- Job: carries the radios, sensors and second battery in the nose of a fixed-wing drone.
- Datum: the tray's front end, on the centre line; distances run aft, and + is left.
- It lies on two square tubes, 15 mm wide, with axes at ±57.5 mm. They start at 0. A bulkhead's face stands at 737.
- M3 screws, with nuts below, at (aft, side): battery 16 and 164, 0; satellite receiver 186 and 244, -30; airspeed sensor 194 and 236, +30; relay aerial 294 and 346, 0; relay radio 389 and 571, 0; data aerial 587 and 617, +45; autopilot 623 and 717, -28; data radio 634 and 706, +28.
- Load: 2.3 kg in all at 5 g; the radio alone is 1.2 kg.
- Dry bay, -20 to 70 °C.
- 30 a year.

The load is light but sits between two tubes 100 mm apart, and every unit needs its own holes. Flat birch plywood, 3 mm thick, does this without ribs. It is laser-cut, so sixteen holes cost no more set-up than one.

The radio puts about 29 N on each of its two screws at 5 g. On a strip 50 mm wide, spanning 100 mm, that is 735 N mm over 75 mm³, or 10 MPa, which birch plywood bears easily if its face grain runs across the tray, from tube to tube. With the grain lengthwise, three-ply this thin may break at little over 10 MPa, so the trays must be laid out on the sheet with the grain across.

The tray is 150 mm wide, so it covers both tubes with 10 mm to spare outside and has a long bond line on each. Its length is 736.8 mm, 0.2 mm short of the room before the bulkhead. The holes are 3.4 mm, for M3 with play. Corners are rounded to 4 mm. Varnish keeps damp out, except on the bonded faces.

CAD program (CadQuery, mm):

```python
"""Nose tray.

x runs to the left, y aft and z up from the middle of the tray's thickness. The brief's 0 lies at y = -1430.
"""

import cadquery as cq

PLAY = 0.2  # the tray is this much shorter than its room
RIB = 3  # birch plywood
FRAME = 6  # birch plywood
CLEAR = {3: 3.4, 4: 4.5, 5: 5.5, 6: 6.6}  # clearance holes, ISO 273 medium
FRAMES = {"Front bulkhead": -690}
LONGERON_Y = -1430
TRAY_W = 150
UNITS = {"Autopilot": ((44, 82, 18), (-28, -760)), "Data radio": ((36, 60, 14), (28, -760)), "Relay radio": ((120, 170, 60), (0, -950)),
         "Satellite receiver": ((46, 46, 16), (-30, -1215)), "Airspeed sensor": ((22, 30, 12), (30, -1215)), "Relay aerial": ((40, 40, 6), (0, -1110)),
         "Data aerial": ((18, 18, 6), (45, -828)), "Avionics battery": ((76, 136, 48), (0, -1340))}  # case, and its place on a tray
EAR = 6


def unit_screws(name):
    (_, long, _), (x, y) = UNITS[name]
    return [(x, y - long / 2 - EAR), (x, y + long / 2 + EAR)]


y0, y1 = LONGERON_Y, FRAMES["Front bulkhead"] - FRAME / 2
holes = [spot for unit in UNITS for spot in unit_screws(unit)]

result = (
    cq.Workplane("XY", origin=(0, (y0 + y1) / 2, 0))
    .box(TRAY_W, y1 - y0 - PLAY, RIB)
    .edges("|Z")
    .fillet(4)
    .faces(">Z")
    .workplane(origin=(0, 0, 0))
    .pushPoints(holes)
    .hole(CLEAR[3])
)
```
